As a pool cleaner wanders, its hose twists, and the hose spigot has to turn freely in the cleaner's head. Provide the bearing between the two.

- Housing: a bore 37.7 mm across at its top face, narrowing to 37.3 at the lower end, 16 mm long. The top face is 54.6 across.
- Spigot, in polypropylene: a journal 34 mm across under a flange of 54.6, tapering by 0.7° a side.
- Suction of 0.3 bar draws the spigot's flange down towards the housing, about 27 N on the journal's circle.
- No grease; the pool's water, with fine sand, is the only lubricant. A small leak inwards is allowed.
- It drops in without tools and can be replaced.
- 50,000 a year.

Slow turning, 27 N and plenty of water suit a plain bush, and acetal runs on polypropylene without grease and hardly swells. Ball bearings would only collect sand.

The main load is axial, so the bush has a flange 54 mm across and 2 thick. Its face has about 1,300 mm², and 27 N makes 0.02 MPa. Suction closes this face, which keeps the leak small without a seal.

The sleeve below is 16 mm long, as deep as the housing, with a wall of 1.5 mm. The bore starts at 34.3 and follows the journal's taper, so the gap stays at 0.15 mm a side along the length. Outside, the sleeve drops loosely into its housing, with about 0.2 mm a side, and comes out as easily.

It is moulded with the parting at the flange's rim. No seam then crosses the bore or the thrust face.

The model, in OpenSCAD:

```openscad
// Swivel bearing. A flanged bush: its flange takes the pull of the suction.

$fn = 96;

DRAFT = 0.7;
RUN_GAP = 0.15;
SWIVEL_D = 54.6;
THRUST_T = 2;
JOURNAL_D = 34;
BUSH_WALL = 1.5;
BUSH_L = 18;

SLOPE = tan(DRAFT);

BUSH_BORE_R = JOURNAL_D / 2 + RUN_GAP;
BUSH_R = BUSH_BORE_R + BUSH_WALL;

sleeve = BUSH_L - THRUST_T;

// A round body from its outline in radius and height.
module turned(outline) {
    rotate_extrude()
        polygon(outline);
}

module bush() {
    turned([
        [BUSH_BORE_R - BUSH_L * SLOPE, -sleeve],
        [BUSH_R - sleeve * SLOPE - 0.4, -sleeve],
        [BUSH_R - (sleeve - 0.4) * SLOPE, 0.4 - sleeve],
        [BUSH_R, 0],
        [SWIVEL_D / 2 - 0.3, 0],
        [SWIVEL_D / 2 - 0.3, THRUST_T],
        [BUSH_BORE_R + 0.4, THRUST_T],
        [BUSH_BORE_R, THRUST_T - 0.4]
    ]);
}

bush();
```
